In a milling head with a sliding spindle, a gear must drive the spindle at every depth without pushing it sideways. This hub carries the gear in its own bearings. Heights count from the gear's lower face.

- Gear: 46 high, with 43 involute splines of module 2 up to 28 and a 95 mm pilot bore from 35 up. The pilot centres it.
- Spindle: 28 involute splines of module 2, at full height from 24 to 153. It slides 80 down.
- Two 30216 taper roller bearings, back to back; inner rings (bore 80) at 58 to 84 and 130 to 156. An M80x2 lock nut, 18 wide, sits on top.
- The housing's 100.6 bore, from 48 to 55, must be nearly closed to keep grease in.
- 900 N m, up to 1,500 rpm, 8.3 kN at the teeth.
- The hub enters gear and housing from above.
- Room: -10 to 178. Quantity: 60 yearly.

Gear and lower bearing sit on either side of one collar, 100 across and 12 high. It also fills the housing's 100.6 bore to within 0.3 mm all round, which holds the grease. Below it the hub steps down to a 94.98 pilot and splines 90 over their tips, so it can be lowered into the gear. A circlip groove under the gear keeps the gear on.

The inner splines are 98 long. With the spindle up or 80 down, about 70 mm stay engaged, at 900 / 0.028 = 32 kN over 28 × 3.5 × 70 mm², or 4.7 N/mm². Low pressure matters because these splines slide under load. The outer ones do not slide, and 11 mm at full height gives 13 N/mm².

The hub is turned from heat-treated 42CrMo4, broached inside and hobbed outside. Nitriding then hardens the sliding flanks without a quench that would distort them. Bearing seats and pilot are ground last, so that the gear runs true.

The part in CadQuery (millimetres):

```python
"""Gear hub. Runs in bearings of its own; the spindle gear sits on its outer splines, and the spindle slides in its inner ones.
The origin is the middle of the hub's lower end, 8 below the gear's lower face. The heights named _Z count from a level 92 below that face."""

import math
import cadquery as cq

PLAY = 0.04  # running and sliding fits, off the shaft; ground guides and pilots have half of it
SEAT = 0.012  # bearing seats k5, on the shaft
B30216 = (80, 140, 28.25, 14, 21)  # taper rollers
B30216_RING_W = (26, 22)
NUT_M80 = (80, 2, 105, 18)
HUB_CLIP = (86.5, 3.15, 3, 8.2, 8.8, 3.5, 9.5)
SPLINE_MODULE = 2
SPINDLE_SPLINES = 28
GEAR_SPLINES = 43
RUN_OUT_R = 2.5
PRESSURE_ANGLE, BACKLASH = 20, 0.1  # each tooth is so much thinner
HUB_Z, HUB_BORE, HUB_SPLINE_Z = (84, 268), 64, (92, 190)
GEAR_BOSS_Z = (92, 138)
GEAR_SPLINE_Z = (HUB_Z[0], 109)
GEAR_SPLINE_RAMP = 6
GEAR_PILOT_D = 95
GEAR_PILOT_Z = 128
HUB_COLLAR_D, HUB_COLLAR_Z, HUB_NUT_Z = 100, 150, 248  # the two bearings stand back to back between collar and nut
HUB_SPACER_Z = (HUB_COLLAR_Z + B30216_RING_W[0], HUB_NUT_Z - B30216_RING_W[0])
HUB_THREAD_Z = (HUB_NUT_Z + 2, HUB_Z[1])
HUB_WAIST_D = 79


def polar(r, angle):
    return r * math.cos(angle), r * math.sin(angle)


def span(pair):
    return pair[1] - pair[0]


def spline_diameters(teeth):
    """The neck behind a shaft's splines, the bore of the hub, and the tips of the shaft."""
    return [SPLINE_MODULE * (teeth + more) for more in (-3, -1.5, 2)]


def outline(*corners):
    """A closed outline. A third number rounds that corner, or chamfers it if negative."""
    points = [cq.Vector(corner[0], corner[1], 0) for corner in corners]
    sketch = cq.Sketch().face(cq.Wire.makePolygon(points, close=True))
    for u, v, size in [corner for corner in corners if len(corner) == 3]:
        vertex = sketch.reset().vertices(cq.selectors.NearestToPointSelector((u, v, 0)))
        if size > 0:
            vertex.fillet(size)
        else:
            vertex.chamfer(-size)
    return sketch.reset()


def turned(*corners, zero=0):
    """A round piece from half its section, as (diameter, height); the height 'zero' becomes the piece's origin."""
    section = outline(*[(d / 2, z - zero, *edge) for d, z, *edge in corners])
    return cq.Workplane("XZ").placeSketch(section).revolve(360, (0, 0, 0), (0, 1, 0))


def undercut(d, z, side=1):
    """The corners, from below, of a relief DIN 509 E 0.8 x 0.3 at the shoulder z of a ground seat, which lies above it (1) or below (-1)."""
    return [(d - 0.6, z, 0.8), (d - 0.6, z + 1.4 * side), (d, z + 2.5 * side)][::side]


def clip_groove(d, clip, z):
    """The corners of the groove for a circlip or an O-ring, from z upward."""
    groove_d, width = clip[:2]
    return (d, z), (groove_d, z), (groove_d, z + width), (d, z + width)


def nut_thread(seat_d, nut, heights):
    """The corners of a lock nut's thread, from its relief upward."""
    (d, pitch), (start, end) = nut[:2], heights
    root, relief_z = d - 1.5 * pitch, start - 2 * pitch
    return (seat_d, relief_z), (root, relief_z, 0.8), (root, start - pitch), (d, start), (d, end, -1)


def half_tooth(r, module, teeth, backlash, pressure=PRESSURE_ANGLE):
    """Half the angle that an involute tooth takes up at radius r."""
    pitch_r, pressure = module * teeth / 2, math.radians(pressure)
    roll = math.acos(min(1, pitch_r * math.cos(pressure) / r))
    return (math.pi * module / 2 - backlash) / (2 * pitch_r) + math.tan(pressure) - pressure - math.tan(roll) + roll


def around(tool, count, start=0):
    """Copies of a tool, evenly spaced around the z axis."""
    shape = tool.val()
    return cq.Workplane("XY").polarArray(0, start, 360, count).eachpoint(lambda loc: shape.moved(loc))


def hobbed_gaps(module, teeth, length):
    """All tooth gaps of a spur gear or a splined shaft, with rounded roots; a tooth stands on +x."""
    pitch_r = module * teeth / 2
    flank = [polar(r, math.pi / teeth - half_tooth(r, module, teeth, BACKLASH)) for r in (pitch_r + 1.1 * module, pitch_r, pitch_r - 0.95 * module)]
    root = (pitch_r - 1.25 * module, 0.15 * module)
    gap = (
        cq.Workplane("XY")
        .moveTo(flank[0][0], 0)
        .lineTo(*flank[0])
        .threePointArc(flank[1], flank[2])
        .tangentArcPoint(root, relative=False)
        .lineTo(root[0], 0)
        .close()
        .extrude(length)
        .mirror("XZ", union=True)
    )
    return around(gap, teeth, 180 / teeth)


def bore_grooves(teeth, length):
    """The grooves of a splined hole, which end round; one lies on +x."""
    _, minor, major = spline_diameters(teeth)
    flank = [polar(d / 2, half_tooth(d / 2, SPLINE_MODULE, teeth, -BACKLASH / 2)) for d in (minor - 0.2, SPLINE_MODULE * teeth, major)]
    opposite = [(x, -y) for x, y in flank]
    groove = (
        cq.Workplane("XY")
        .moveTo(*flank[0])
        .threePointArc(flank[1], flank[2])
        .tangentArcPoint(opposite[2], relative=False)
        .threePointArc(opposite[1], opposite[0])
        .close()
        .extrude(length)
    )
    return around(groove, teeth)


def gear_hub_blank():
    (bottom, top), seat_d, pilot_d, (low, high) = HUB_Z, B30216[0] + SEAT, GEAR_PILOT_D - PLAY / 2, HUB_SPACER_Z
    minor, (neck_d, _, spline_d) = spline_diameters(SPINDLE_SPLINES)[1], spline_diameters(GEAR_SPLINES)
    return turned((HUB_BORE, bottom, -1), (spline_d, bottom, -1), *clip_groove(spline_d, HUB_CLIP, GEAR_BOSS_Z[0] - HUB_CLIP[1]),
                  (spline_d, GEAR_SPLINE_Z[1] - GEAR_SPLINE_RAMP), (neck_d, GEAR_SPLINE_Z[1]), (neck_d, GEAR_PILOT_Z, RUN_OUT_R),
                  (pilot_d, GEAR_PILOT_Z, -0.5), *undercut(pilot_d, GEAR_BOSS_Z[1], -1), (HUB_COLLAR_D, GEAR_BOSS_Z[1]), (HUB_COLLAR_D, HUB_COLLAR_Z, -0.5),
                  *undercut(seat_d, HUB_COLLAR_Z), (seat_d, low + 4), (HUB_WAIST_D, low + 6), (HUB_WAIST_D, high - 6), (seat_d, high - 4),  # bearing seats
                  *nut_thread(seat_d, NUT_M80, HUB_THREAD_Z), (HUB_BORE, top, -1),
                  (HUB_BORE, HUB_SPLINE_Z[1], 0.8), (minor, HUB_SPLINE_Z[1]), (minor, HUB_SPLINE_Z[0], -2), (HUB_BORE, HUB_SPLINE_Z[0], 0.8), zero=bottom)


result = (
    gear_hub_blank()
    .cut(bore_grooves(SPINDLE_SPLINES, span(HUB_Z)))
    .cut(hobbed_gaps(SPLINE_MODULE, GEAR_SPLINES, span(GEAR_SPLINE_Z)))
)
```
